- Forearm frame of a humanoid: it turns on the elbow drive and holds the drive that twists the hand.
- Datum: forearm axis z, up, at the elbow's height; y backward. The elbow axis runs along x at y = -10.
- Elbow drive: 62 mm across, 60 mm long, output face at x = -31. Output: 18 mm pilot; six M4 threads and two 5 mm pins on a 32 mm circle.
- Opposite, a 12 mm support pin runs in the drive's rear bearing.
- A 4 mm cable leaves the output's centre and runs down to the hand drive. It is already attached when the fork goes on.
- Hand drive: 50 mm barrel, 62 mm case, step at z = -71, output down, six M3 threads on 56 mm.
- Forearm covers are screwed on at z = -50.
- A 52 mm disc covers each cheek from outside, held by two M3 screws on a 32 mm circle.
- Torque 50 N m peak; 2 kg held 236 mm below the elbow.
- Make 600 a year.

Since the support pin turns freely, the cheek on the output takes all the torque. I cast the fork in A356 and machine its seats; the support hole is reamed through the output's hole, so the two line up.

The cheeks are 5 mm thick and 62 mm apart. One seats on the output, and 2 mm stay free at the drive's other end, so that the fork can slip over the pilot. The cheeks' heads are 52 mm round and their legs 26 mm wide. A 5.4 mm slot for the cable runs down the driven leg close to its middle, where bending is least. The section keeps about 558 mm³ there, so 50 N m gives 90 MPa. The leg is weakest at z = -50, where two M3 threads for the covers go right through it: without the thin pad it keeps about 420 mm³, and 50 N m gives 120 MPa. As cast, A356 would yield at that, so the forks must be heat-treated to T6, which yields near 185 MPa.

A 6 mm notch opens the driven cheek from rim to pilot. Through it the attached cable slides in as the fork goes over the drive.

Below, the legs run into a ring 10 mm thick for the hand drive. At z = -50 a low pad on each leg reaches out to the covers; two M3 threads for them run through pad and leg.

The part in CadQuery (millimetres):

```python
"""Elbow fork."""

import math
import cadquery as cq

ELBOW_Y = -10  # the elbow lies before the twist axes, so that the arm folds
WRIST_TWIST_DROP = 96  # elbow to the face of the forearm output
CASE, BARREL, LENGTH, RING = 62, 50, 60, 10  # the small module
RING_CIRCLE, RING_SCREWS = 56, 6
CIRCLE, SCREW, PIN, PILOT, CABLE = 32, 4, 5, 18, 4
SHOULDER = 25  # output face to the step on which a link's ring is screwed
LEAD_IN = 0.4
CLEAR = {3: 3.4, 4: 4.5}
SUPPORT = 12  # bore of bearing 6701 in the cover of shoulders and elbows
BOND = 0.2  # glue line under a trim plate
TRIM = -2.4  # outer face of a trim plate that is bonded on a cover
SIDE_SCREW = 8
CHEEK_IN, CHEEK = LENGTH / 2 + 1, 5  # forks of shoulder and elbow
OUT = CHEEK_IN + CHEEK
FLOOR = SHOULDER - WRIST_TWIST_DROP
ELBOW_ROUND = 52
OUTPUT_CLOCK = 165
FOREARM_BAR = -50
# Rows of the forearm's skin: (height, half width, half depth, fullness)
FOREARM_SKIN = [(-158, 27.5, 28, 2.6), (-128, 30.5, 31, 2.6), (-100, 34.5, 36, 2.6), (-68, 37, 38, 3), (-30, 37, 36, 3.2)]
DRAFT = 1.5


def section(z, half, deep, n, slope):
    """The outline across Z at z. n: 2 an ellipse, 3 full. Both halves lean in from the middle by slope, the draft."""
    edges = []
    lean = min(slope * deep, 0.6 * half)
    for high in (deep, -deep):
        fine = []
        for k in range(401):
            t = k * math.pi / 400
            rise = abs(math.sin(t)) ** (2 / n) if 0 < k < 400 else 0
            fine.append(cq.Vector((half - lean * rise) * math.copysign(abs(math.cos(t)) ** (2 / n), math.cos(t)), high * rise, z))
        run = [0]
        for a, b in zip(fine, fine[1:]):
            run.append(run[-1] + (b - a).Length)
        points = [fine[0]]
        for k in range(1, 12):
            s = run[-1] * k / 12
            i = max(j for j, d in enumerate(run) if d <= s)
            points.append(fine[i] + (fine[i + 1] - fine[i]) * ((s - run[i]) / (run[i + 1] - run[i])))
        points.append(fine[-1])
        ways = [cq.Vector(-lean, way * high, 0).normalized() * (run[-1] / 12) for way in (1, -1)]
        edges.append(cq.Edge.makeSpline(points, tangents=ways, parameters=list(range(13)), scale=False))
    return cq.Wire.assembleEdges(edges)


def neighbours(rows):
    return [(rows[max(k - 1, 0)], rows[min(k + 1, len(rows) - 1)]) for k in range(len(rows))]


def even(rows, count):
    """Rows at even steps, on curves that pass through the given ones and never overshoot them: a loft through uneven sections bulges."""
    steps = [math.hypot(b[0] - a[0], max(abs(v - u) for u, v in zip(a[1:3], b[1:3]))) for a, b in zip(rows, rows[1:])]
    rates = [[(v - u) / h for u, v in zip(a, b)] for a, b, h in zip(rows, rows[1:], steps)]
    slopes = [rates[0], *([2 * p * q / (p + q) if p * q > 0 else 0 for p, q in zip(a, b)] for a, b in zip(rates, rates[1:])), rates[-1]]
    out = []
    for i in range(count):
        s, k = i * sum(steps) / (count - 1), 0
        while k < len(steps) - 1 and s > steps[k]:
            s, k = s - steps[k], k + 1
        t, h = s / steps[k], steps[k]
        out.append([(1 + 2 * t) * (1 - t) ** 2 * a + t * (1 - t) ** 2 * h * p + t * t * (3 - 2 * t) * b + t * t * (t - 1) * h * q
                    for a, b, p, q in zip(rows[k], rows[k + 1], slopes[k], slopes[k + 1])])
    return out


def hull(depth):
    """The solid whose surface lies so deep under the forearm's skin."""
    rows = [(r[0], *(r[i] - depth * math.hypot(1, (b[i] - a[i]) / (b[0] - a[0])) for i in (1, 2)), r[3])
            for r, (a, b) in zip(FOREARM_SKIN, neighbours(FOREARM_SKIN))]
    rows = even(rows, 10)
    steep = [min(math.hypot(1, abs(b[1] - a[1]) / (b[0] - a[0])), 4) for a, b in neighbours(rows)]
    return cq.Solid.makeLoft([section(*r, math.tan(math.radians(DRAFT)) * s) for r, s in zip(rows, steep)])


def on_skin(body, start, way):
    """Where a line from inside meets that surface, and the outward normal there."""
    line = cq.Edge.makeLine(start, start + way * 100)
    tip = max(line.intersect(body).Vertices(), key=lambda v: v.Center().dot(way))
    face = min(body.Faces(), key=lambda f: f.distance(tip))
    normal = face.normalAt(tip.Center())
    return tip.Center(), normal if normal.dot(way) > 0 else normal * -1


# Ring and floor
fork = (
    cq.Workplane("XY", origin=(0, 0, FLOOR)).circle((CASE + 1) / 2).extrude(RING)
    .union(cq.Workplane("XY", origin=(0, 0, FLOOR)).rect(2 * OUT, 26).extrude(RING))
)

# Cheeks
for x in (-OUT, CHEEK_IN):
    side = cq.Workplane("YZ", origin=(x, 0, 0))
    fork = fork.union(side.center(ELBOW_Y, 0).circle(ELBOW_ROUND / 2).extrude(CHEEK))
    fork = fork.union(
        cq.Workplane("YZ", origin=(x, 0, 0))
        .polyline([(-22, -12), (15, 0), (13, -34), (13, FLOOR + 1), (-13, FLOOR + 1), (-13, -34)]).close()
        .extrude(CHEEK)
    )

# A bar across the link that ends on the inside of its covers
bar = (
    cq.Workplane("XY", origin=(0, 0, FOREARM_BAR)).box(140, 25, 9)
    .intersect(cq.Workplane(obj=hull(0.1 - BOND)))
    .cut(cq.Workplane("XY", origin=(0, 0, FOREARM_BAR)).box(2 * OUT - 2, 80, 20))
)
fork = fork.union(bar)

# The cable's way in the driven cheek, from the pilot out past the module,
# and a notch from its rim to the pilot, in which the module's lead slides in
turn = math.radians(OUTPUT_CLOCK + 30)
slot_plane = cq.Plane(origin=(-OUT, ELBOW_Y, 0), xDir=(0, -math.sin(turn), math.cos(turn)), normal=(1, 0, 0))
long = CASE / 2 + 8
entry = CASE / 2 - 4
port = CABLE + 2
fork = fork.cut(
    cq.Workplane(slot_plane).center(long / 2, 0).rect(long, CABLE + 1.4).extrude(CHEEK).edges("|X").fillet(2)
)
fork = fork.cut(cq.Workplane(slot_plane).center(-entry / 2, 0).slot2D(entry + port, port).extrude(CHEEK))

# Seat of the wrist module in the ring
ring = cq.Workplane(cq.Plane(origin=(0, 0, FLOOR), xDir=(1, 0, 0), normal=(0, 0, -1)))
fork = (
    fork.copyWorkplane(ring).pushPoints([(0, 0)]).cskHole(BARREL, BARREL + 0.8, 90, RING + 0.5)
    .copyWorkplane(ring).polarArray(RING_CIRCLE / 2, 0, 360, RING_SCREWS).hole(CLEAR[3], RING + 0.5)
)

# Both cheeks of the fork: one on the output, and one for the support pin
pilot = cq.Workplane("YZ", origin=(-CHEEK_IN, ELBOW_Y, 0))
support = cq.Workplane("YZ", origin=(OUT, ELBOW_Y, 0))
output = cq.Workplane(cq.Plane(origin=(-OUT, ELBOW_Y, 0), xDir=(0, 0, 1), normal=(-1, 0, 0)))
fork = (
    fork.copyWorkplane(pilot).pushPoints([(0, 0)]).cskHole(PILOT, PILOT + 2 * LEAD_IN, 90, CHEEK + 0.5)
    .copyWorkplane(support).pushPoints([(0, 0)]).cskHole(SUPPORT, SUPPORT + 0.8, 90, CHEEK + 0.5)
    .copyWorkplane(output).polarArray(CIRCLE / 2, -OUTPUT_CLOCK, 360, 6).cskHole(CLEAR[SCREW], 2.24 * SCREW, 90, CHEEK + 0.5)
    .copyWorkplane(output).polarArray(CIRCLE / 2, -OUTPUT_CLOCK - 90, 360, 2).hole(PIN + 0.1, CHEEK + 0.5)
    # Two screws of each joint's disc, between those of the output
    .copyWorkplane(output).polarArray(CIRCLE / 2, -OUTPUT_CLOCK - 150, 360, 2).hole(3)
)

# Threads for the screws of the forearm's covers
trim = hull(TRIM)
for y in (-SIDE_SCREW, SIDE_SCREW):
    for s in (1, -1):
        p, n = on_skin(trim, cq.Vector(0, y, FOREARM_BAR), cq.Vector(s, 0, 0))
        fork = fork.cut(cq.Workplane(obj=cq.Solid.makeCylinder(1.5, 7.5, p - n * 1.8, n * -1)))

result = fork
```
